Background: a hydraulic cylinder in a stone grapple is pinned between two lugs. Each lug needs a boss that carries one end of the pin, and one boss of each pair locks it.
- Measured from the cylinder's middle along the pin: the lug is 20 mm thick, from 47 to 67 mm, with a 52.6 mm hole. Its rounded end has a 44 mm radius about the pin.
- The pin is 39.8 mm, reaches out to 100 mm, and has at one end an 11 mm cross hole at 81 mm for an M10 bolt.
- The boss may stand only on the lug's outer side, as the cylinder's eye fills the inside.
- Load across the pin at each lug: 95 kN when the excavator pushes with a shut jaw and so pulls on the cylinder, 47 kN the other way.
- The two bores must line up after the lugs are welded.
- Outdoors, greased, muddy. 1,200 a year.

A 20 mm lug alone would bear on the pin with 95 kN / (40 x 20 mm), or 119 MPa. The collar therefore reaches through the lug on a 52 mm spigot and stands 28 mm outside it. Between the chamfers, pin and bore meet over 46 mm, and the pressure falls to 52 MPa.

It is turned from S355, which welds to the lug without preheat. The outer part is 60 mm across. That leaves a 14 mm ledge on the lug's rounded end for the weld, and a 10 mm wall round the pin. The spigot has 0.6 mm of play in its hole, so the collars can be set in a jig. The 40 mm bore gets its final cut in line with its partner after welding.

An 11 mm cross hole, 14 mm from the lug's face, meets the hole at one end of the pin. The collar at the other end is the same piece, and its cross hole stays empty. The outer end stops 5 mm short of the pin's, and both ends of the collar have 1 mm chamfers.

The part in FreeCAD (millimetres):

```python
"""Small collar. z = 0 is the lug's outer face, 67 mm from the cylinder's middle, and z points outward along the pin."""

import FreeCAD as App
import Part
from FreeCAD import Vector

M10_CLEAR = 11
PLATE = 20  # the lug's thickness
LEAD_IN = 1
CYLINDER_PIN = 40
SMALL_COLLAR_D = 60
COLLAR_L = 28
SMALL_SPIGOT = 52


def section(*points):
    """Half the section of a round piece, as (diameter, z)."""
    corners = [Vector(d / 2, 0, z) for d, z in points]
    return Part.Face(Part.makePolygon(corners + corners[:1]))


def cross_hole(diameter, z):
    return Part.makeCylinder(M10_CLEAR / 2, diameter + 2, Vector(diameter / 2 + 1, 0, z), Vector(-1, 0, 0))


piece = section(
    (SMALL_SPIGOT - 2 * LEAD_IN, -PLATE),
    (SMALL_SPIGOT, -PLATE + LEAD_IN),
    (SMALL_SPIGOT, 0),
    (SMALL_COLLAR_D, 0),
    (SMALL_COLLAR_D, COLLAR_L - LEAD_IN),
    (SMALL_COLLAR_D - 2 * LEAD_IN, COLLAR_L),
    (CYLINDER_PIN + 2 * LEAD_IN, COLLAR_L),
    (CYLINDER_PIN, COLLAR_L - LEAD_IN),
    (CYLINDER_PIN, -PLATE + LEAD_IN),
    (CYLINDER_PIN + 2 * LEAD_IN, -PLATE),
).revolve(Vector(0, 0, 0), Vector(0, 0, 1), 360)
piece = piece.cut(cross_hole(SMALL_COLLAR_D, COLLAR_L / 2))

result = piece
Part.show(result)
```
